At the rear of each track of a robot, two idler wheels keep the track tight. This arm carries their axle and slides lengthwise. Datum: the axle's centre, forward positive.

- The axle is 21.9 mm in diameter and crosses the arm level. It is fixed in it.
- The arm slides through two 8 mm plates with openings 41 mm square, starting at 107 and 201 mm. It moves 20 mm outward and 35 mm inward.
- A 40 mm square spring seat joins its front end at 222 mm.
- The spring pushes with up to 2.2 kN. The slanting track also pulls the axle down with up to 0.85 kN.
- Room: 76 mm between the wheels. Behind the axle, the track's lugs pass at a radius of 43 mm.
- Mud and water reach it.
- 200 a year.

Square openings call for a square arm, which also keeps the axle from twisting. Stock tube of 40 mm leaves 0.5 mm of play on each side, enough to slide when dirty.

The worst bending comes with the arm fully out, when the axle is 127 mm from the first plate: 850 × 127 = 108 Nm. A 3 mm wall has a section modulus of about 4,760 mm³, so bending gives 23 MPa. The spring's push adds 2,200 / 426 mm² = 5 MPa, which makes 28 MPa. S235 is ample and welds to axle and spring seat. The weld at the seat must be ground flush all round: with the arm fully out it lies at 202 mm, inside the second plate, where a bead has only the 0.5 mm of play.

The 22 mm axle hole leaves 9 mm of height above and below it. The tube runs 24 mm past the axle, so the hole is closed all round. Its rear corners then reach a radius of 31 mm, inside the 43 mm that the lugs leave.

The arm is sawn to 246 mm and drilled once, through both walls, which keeps the axle square to it.

The model, in CadQuery:

```python
"""Idler arm."""

import cadquery as cq

FRAME_T = 3
AXLE_D = 22
IDLER_X = -397
ARM_SIZE = 40
ARM_TAIL = 24
BLOCK_X = -175
POST_CORNER = 5


def tube(width, height, wall, length, plane, corner):
    outer = plane.rect(width, height).extrude(length).edges("|X").fillet(corner)
    bore = (
        plane.rect(width - 2 * wall, height - 2 * wall)
        .extrude(length)
        .edges("|X")
        .fillet(corner - wall)
    )
    return outer.cut(bore)


arm = tube(
    ARM_SIZE,
    ARM_SIZE,
    FRAME_T,
    BLOCK_X - IDLER_X + ARM_TAIL,
    cq.Workplane("YZ", origin=(-ARM_TAIL, 0, 0)),
    POST_CORNER,
)
axle = cq.Workplane("XZ").circle(AXLE_D / 2).extrude(ARM_SIZE, both=True)

result = arm.cut(axle)
```
